Please design the front end of a 130 mm square servo motor, 20,000 a year. It locates the motor on the machine and carries the front bearing. Datum: mounting face z = 0, rearward positive.

- Machine: 110 H7 register, 7 deep; four M8 on a 145 circle at 45°, 13 mm heads entering from behind.
- Bearing 30 × 62 × 16, front face at z = 5. A tapped plate clamps its outer ring from behind, drawn by three M3 from the front on a 77 circle at 0°, 120° and 240°.
- Shaft 28 in diameter as far as z = 1 and 30 behind it, with room for a 28 × 47 × 7 seal ending at z = 1. A circlip sweeps 39 in diameter from z = 3.5 to 5.
- Housing: joint at z = 18, spigot 124.42 in diameter and 6 long with an O-ring. Four M6 from the front on a 138 circle at 35° and every 90°, heads sunk.

The bearing carries 640 N radially and 190 N axially; torque peaks at 21.5 N m.

The part needs true seats on both sides and a hollow, ribbed back. At 20,000 a year that means die-cast A380, with 0.5 mm left for turning.

- The collar is 109.98 mm in diameter and 6 high, so it stays off the register's floor. A shallow relief at its root lets the flange seat flat.
- The flange is 11.5 thick. The M6 heads sink 6.5 into it.
- The bearing seat is 62.01 in diameter. Its hub ends at z = 20.85, 0.15 short of the bearing's rear face, so the plate clamps the ring and not the hub.
- A 55 mm room in front of the bearing clears the circlip and leaves a shoulder for the outer ring only.
- The recess for the spigot is 124.5 in diameter, with a lead-in for the O-ring.
- Round the hub the web thins to 4 mm. Six ribs of 3.5 mm tie hub to rim, and outside a 100 mm circle the floor rises to keep metal behind the collar's root.
- Pockets in the corner lobes keep the casting's walls even.

CAD program (build123d, mm):

```python
"""Front shield."""

import math
from build123d import *

STOCK = 0.5  # left on cast faces that are machined
CHAMFER = 0.5
LEAD_IN = 1
CLEARANCE = {2.5: 2.7, 3: 3.4, 4: 4.5, 5: 5.5, 6: 6.6}
SPIGOT = 6
FRAME = 130
HALF = FRAME / 2
FLANGE_T, FLANGE_R, FLANGE_EDGE = 11.5, 12, 0.7
COLLAR_D, COLLAR_H, COLLAR_RELIEF_W, COLLAR_RELIEF = 109.98, 6, 3, 0.15
MOUNT_CIRCLE, MOUNT_HOLE, MOUNT_ANGLE = 145, 9, 45
TIE_CIRCLE, TIE_ANGLE, TIE_BORE, TIE_SINK = 138, 35, 11, 6.5
FACE_STEP = 1.5
FACE_RINGS = (28.5, 33.5, 44, 50)  # two steps down from the hub, two up to the rim
SEAL_SEAT_D, SEAL_SEAT_AT, SHAFT_HOLE_D = 47, 1, 31  # for a shaft seal 28 x 47 x 7, which this version leaves out
HOUSING_AT = 18
LOBE, LOBE_R = 44.5, 5
CHANNEL_FLOOR, CHANNEL_R = 65.5, 2
GROOVES, GROOVE_W, GROOVE_DEPTH, GROOVE_R = (23, 28.5, 34), 3.6, 4, 0.5
FRONT_REGISTER = 124.5
SHIELD_DRAFT, CORE_DRAFT = 1.5, 3
FRONT_BEARING, FRONT_BEARING_AT = (30, 62, 16), 5  # 6206
FRONT_SEAT_D = FRONT_BEARING[1] + 0.01
FRONT_WEB_AT, FRONT_HUB_D, FRONT_RIM_D = 1, 69, FRONT_REGISTER - 2 * STOCK
FRONT_WEB_D, FRONT_LEDGE_AT = 100, 4.5  # outside the web the floor rises, so that the wall stays thick round the collar's root
CLIP_ROOM_D, CLIP_ROOM_AT = 55, 2.5
FRONT_RIBS, RIB_T, RIB_TOP_AT = 6, 3.5, 10.5
RETAINER_CIRCLE, RETAINER_BORE = 77, 6  # counterbore DIN 74 Km for M3
RETAINER_BOSS_D, RETAINER_CORE_L, RETAINER_HEAD_AT = 10, 10, 4  # the screws' heads lie deep in their holes
RETAINER_AT = FRONT_BEARING_AT + FRONT_BEARING[2]
HUB_FACE_AT = RETAINER_AT - 0.15  # so that the retainer also clamps a ring of the least width
CORING_AT = 3  # pockets in the lobes, under the housing
LOBE_POCKETS = [[(62, -28, 1.8), (58, -28, 1.8), (49.5, -41.5, 1.8), (62, -41.5, 2.5)], [(62, 27.5, 1.8), (62, 33, 1.8), (55, 33, 1.8), (58, 27.5, 1.8)]]
EAR_CORE_R, EAR_CORE_W, EAR_CORE_ARC, EAR_CORE_L = 9.3, 3.4, 140, 4.5  # a relief round each bolt's seat, in the flange's back
UP = (Align.CENTER, Align.CENTER, Align.MIN)


def slope(degrees):
    return math.tan(math.radians(degrees))


def polar(radius, angle):
    return radius * math.cos(math.radians(angle)), radius * math.sin(math.radians(angle))


def circle_of(diameter, count, start=0):
    return [polar(diameter / 2, start + 360 * k / count) for k in range(count)]


def outline(points, plane=Plane.XY):
    """A face through (x, y) points; a third number rounds that corner."""
    with BuildSketch(mode=Mode.PRIVATE) as sketch:
        with BuildLine():
            Polyline(*[p[:2] for p in points], close=True)
        make_face()
        for radius in {p[2] for p in points if len(p) > 2}:
            spots = [p[:2] for p in points if p[2:] == (radius,)]
            fillet([v for v in sketch.vertices() if any(math.dist((v.X, v.Y), p) < 1e-4 for p in spots)], radius)
    face = sketch.sketch.face()
    return plane * (face if face.normal_at().Z > 0 else -face)


def half_section(points):
    """A face through (radius, z) points, to be revolved about z."""
    return outline(points, Plane.XZ)


def cored(mouth, depth, draft, radius=0.8):
    """The room that a core leaves: drafted from its mouth, and rounded at its floor."""
    with BuildPart(mode=Mode.PRIVATE) as room:
        extrude(mouth, depth, taper=draft)
        fillet(room.faces().sort_by(Axis((0, 0, 0), mouth.normal_at()))[-1].edges(), radius)
    return room.part


def facing_front(points, z):
    return [Location((x, y, z), (180, 0, 0)) for x, y in points]


def facing_rear(points, z):
    return [Location((x, y, z)) for x, y in points]


MOUNT_HOLES = circle_of(MOUNT_CIRCLE, 4, MOUNT_ANGLE)
TIE_HOLES = circle_of(TIE_CIRCLE, 4, TIE_ANGLE)
RETAINER_HOLES = circle_of(RETAINER_CIRCLE, 3)


def frame_points(grooved=False):
    """The outline of the body: four flat sides, and a channel at each corner for the mounting bolts."""
    points, floor = [], CHANNEL_FLOOR * math.sqrt(2) - LOBE
    for side in range(4):
        used = GROOVES if side else GROOVES[1:]  # grooves are for the housing; this part has none
        run = [(floor, -LOBE, CHANNEL_R), (HALF, -LOBE, LOBE_R)]
        for y in sorted(s * g for g in used for s in (-1, 1)) if grooved else ():
            a, b = y - GROOVE_W / 2, y + GROOVE_W / 2
            run += [(HALF, a, GROOVE_R), (HALF - GROOVE_DEPTH, a, GROOVE_R), (HALF - GROOVE_DEPTH, b, GROOVE_R), (HALF, b, GROOVE_R)]
        run += [(HALF, LOBE, LOBE_R), (floor, LOBE, CHANNEL_R)]
        for _ in range(side):
            run = [(-y, x, r) for x, y, r in run]
        points += run
    return points


def ear_relief():
    with BuildSketch(mode=Mode.PRIVATE) as relief:
        with BuildLine(mode=Mode.PRIVATE):
            arc = CenterArc((0, 0), EAR_CORE_R, -EAR_CORE_ARC / 2, EAR_CORE_ARC)
        SlotArc(arc, EAR_CORE_W)
    return Pos(0, 0, FLANGE_T) * -relief.sketch.face()


def front_shield_casting():
    parting, joint, boss_top = -STOCK, HOUSING_AT + STOCK, RETAINER_AT + STOCK
    hub, inner, outer, rim = FACE_RINGS
    step, floor, lean = FACE_STEP - COLLAR_H, 2 * FACE_STEP - COLLAR_H, slope(CORE_DRAFT)
    collar = COLLAR_D / 2 + STOCK
    with BuildPart() as shield:
        with BuildSketch(Plane.XY.offset(parting)):
            RectangleRounded(FRAME, FRAME, FLANGE_R)
        extrude(amount=FLANGE_T - parting, taper=SHIELD_DRAFT)
        extrude(outline(frame_points(), Plane.XY.offset(parting)), joint - parting, taper=SHIELD_DRAFT)
        revolve(half_section([(0, -COLLAR_H), (hub - 0.4, -COLLAR_H, 0.8), (hub, step, 0.8), (inner - 0.4, step, 0.8), (inner, floor, 0.8),
                              (outer - 0.4, floor, 0.8), (outer, step, 0.8), (rim - 0.4, step, 0.8), (rim, -COLLAR_H, 0.8),
                              (collar - 0.2, -COLLAR_H), (collar + 0.1, parting, 0.8), (collar + 1.5, parting), (collar + 1.5, 0), (0, 0)]), Axis.Z)
        # the bearing hub, and the room round it
        revolve(half_section([(0, joint), (FRONT_HUB_D / 2 + lean * (boss_top - joint), joint), (FRONT_HUB_D / 2, boss_top), (0, boss_top)]), Axis.Z)
        revolve(half_section([(FRONT_HUB_D / 2 + lean * (boss_top - joint), joint), (FRONT_HUB_D / 2 + lean * (boss_top - FRONT_WEB_AT), FRONT_WEB_AT, 2),
                              (FRONT_WEB_D / 2, FRONT_WEB_AT, 2), (FRONT_WEB_D / 2 + FRONT_LEDGE_AT - FRONT_WEB_AT, FRONT_LEDGE_AT, 2),
                              (FRONT_RIM_D / 2 - lean * (joint - FRONT_LEDGE_AT), FRONT_LEDGE_AT, 2), (FRONT_RIM_D / 2, joint)]), Axis.Z, mode=Mode.SUBTRACT)
        with BuildSketch(Plane.XY):
            with PolarLocations((FRONT_HUB_D + FRONT_RIM_D) / 4, FRONT_RIBS, 180 / FRONT_RIBS):
                Rectangle((FRONT_RIM_D - FRONT_HUB_D) / 2 + 2, RIB_T)
        extrude(amount=RIB_TOP_AT, taper=CORE_DRAFT)
        fillet(shield.edges(Select.NEW), 1)
        with Locations(*RETAINER_HOLES):
            Cone(RETAINER_BOSS_D / 2 + slope(SHIELD_DRAFT) * boss_top, RETAINER_BOSS_D / 2, boss_top, align=UP)
        fillet(shield.edges(Select.NEW).filter_by_position(Axis.Z, 0, RETAINER_AT), 1)
        with Locations(*facing_rear(RETAINER_HOLES, floor)):
            Cone(RETAINER_BORE / 2 - 0.3, RETAINER_BORE / 2 - 0.7, RETAINER_HEAD_AT - STOCK - floor, align=UP, mode=Mode.SUBTRACT)
        with Locations(*facing_front(RETAINER_HOLES, boss_top)):
            Cone(CLEARANCE[3] / 2 - 0.2, CLEARANCE[3] / 2 - 0.6, RETAINER_CORE_L, align=UP, mode=Mode.SUBTRACT)
        with PolarLocations(MOUNT_CIRCLE / 2, 4, MOUNT_ANGLE):
            add(cored(ear_relief(), EAR_CORE_L, CORE_DRAFT + 2), mode=Mode.SUBTRACT)
        seal, seat, room, hole = (d / 2 - STOCK for d in (SEAL_SEAT_D, FRONT_SEAT_D, CLIP_ROOM_D, SHAFT_HOLE_D))
        revolve(half_section([(0, -COLLAR_H), (seal + 0.2, -COLLAR_H), (seal - 0.3, SEAL_SEAT_AT - STOCK, 0.8), (hole - 0.2, SEAL_SEAT_AT - STOCK), (hole + 0.1, CLIP_ROOM_AT + STOCK),
                              (room - 0.2, CLIP_ROOM_AT + STOCK, 0.8), (room, FRONT_BEARING_AT + STOCK), (seat - 0.5, FRONT_BEARING_AT + STOCK, 0.8), (seat + 0.2, boss_top), (0, boss_top)]), Axis.Z, mode=Mode.SUBTRACT)
        with Locations(*facing_rear(MOUNT_HOLES, parting)):
            Cone(MOUNT_HOLE / 2 - 0.9, MOUNT_HOLE / 2 - 0.3, FLANGE_T - parting, align=UP, mode=Mode.SUBTRACT)
        with Locations(*facing_rear(TIE_HOLES, parting)):
            Cone(TIE_BORE / 2 - 0.3, TIE_BORE / 2 - 0.8, TIE_SINK, align=UP, mode=Mode.SUBTRACT)
        with Locations(*facing_rear(TIE_HOLES, parting + TIE_SINK)):
            Cone(CLEARANCE[6] / 2 - 0.9, CLEARANCE[6] / 2 - 0.3, joint - parting - TIE_SINK, align=UP, mode=Mode.SUBTRACT)
        with PolarLocations(0, 4):
            for pocket in LOBE_POCKETS:
                add(cored(-outline(pocket, Plane.XY.offset(joint)), joint - CORING_AT, CORE_DRAFT), mode=Mode.SUBTRACT)
    return shield.part


def front_recess():
    """(radius, z) of the recess for the housing's spigot, from its mouth."""
    r, floor = FRONT_REGISTER / 2, HOUSING_AT - SPIGOT - STOCK
    return [(r + CHAMFER, HOUSING_AT), (r, HOUSING_AT - LEAD_IN), (r, floor), (r - 2, floor)]


def collar_points():
    """(radius, z) from the collar's face to the mounting face, with the relief at its root."""
    r = COLLAR_D / 2
    return [(r - CHAMFER, -COLLAR_H), (r, CHAMFER - COLLAR_H), (r, COLLAR_RELIEF), (r + COLLAR_RELIEF_W, 0)]


collar, seal, seat, far = COLLAR_D / 2, SEAL_SEAT_D / 2, FRONT_SEAT_D / 2, FRAME
with BuildPart() as shield:
    add(front_shield_casting())
    revolve(half_section([*collar_points(), (far, 0), (far, -COLLAR_H)]), Axis.Z, mode=Mode.SUBTRACT)
    chamfer(shield.faces().filter_by(Plane.XY).filter_by_position(Axis.Z, -0.01, 0.01).sort_by(SortBy.AREA)[-1].outer_wire().edges(), FLANGE_EDGE)
    revolve(half_section([(far, HOUSING_AT), *front_recess(), (collar, HUB_FACE_AT),
                          (seat + CHAMFER, HUB_FACE_AT), (seat, HUB_FACE_AT - CHAMFER), (seat, FRONT_BEARING_AT), (CLIP_ROOM_D / 2, FRONT_BEARING_AT), (CLIP_ROOM_D / 2, CLIP_ROOM_AT),
                          (SHAFT_HOLE_D / 2, CLIP_ROOM_AT), (SHAFT_HOLE_D / 2, SEAL_SEAT_AT), (seal, SEAL_SEAT_AT), (seal, LEAD_IN - COLLAR_H), (seal + LEAD_IN, -COLLAR_H),
                          (0, -COLLAR_H), (0, far), (far, far)]), Axis.Z, mode=Mode.SUBTRACT)
    with Locations(*MOUNT_HOLES):
        Hole(MOUNT_HOLE / 2)
    with Locations(*facing_front(TIE_HOLES, 0)):
        CounterBoreHole(CLEARANCE[6] / 2, TIE_BORE / 2, TIE_SINK)
    with Locations(*facing_front(RETAINER_HOLES, -COLLAR_H)):
        CounterBoreHole(CLEARANCE[3] / 2, RETAINER_BORE / 2, COLLAR_H + RETAINER_HEAD_AT)

result = shield.part
```
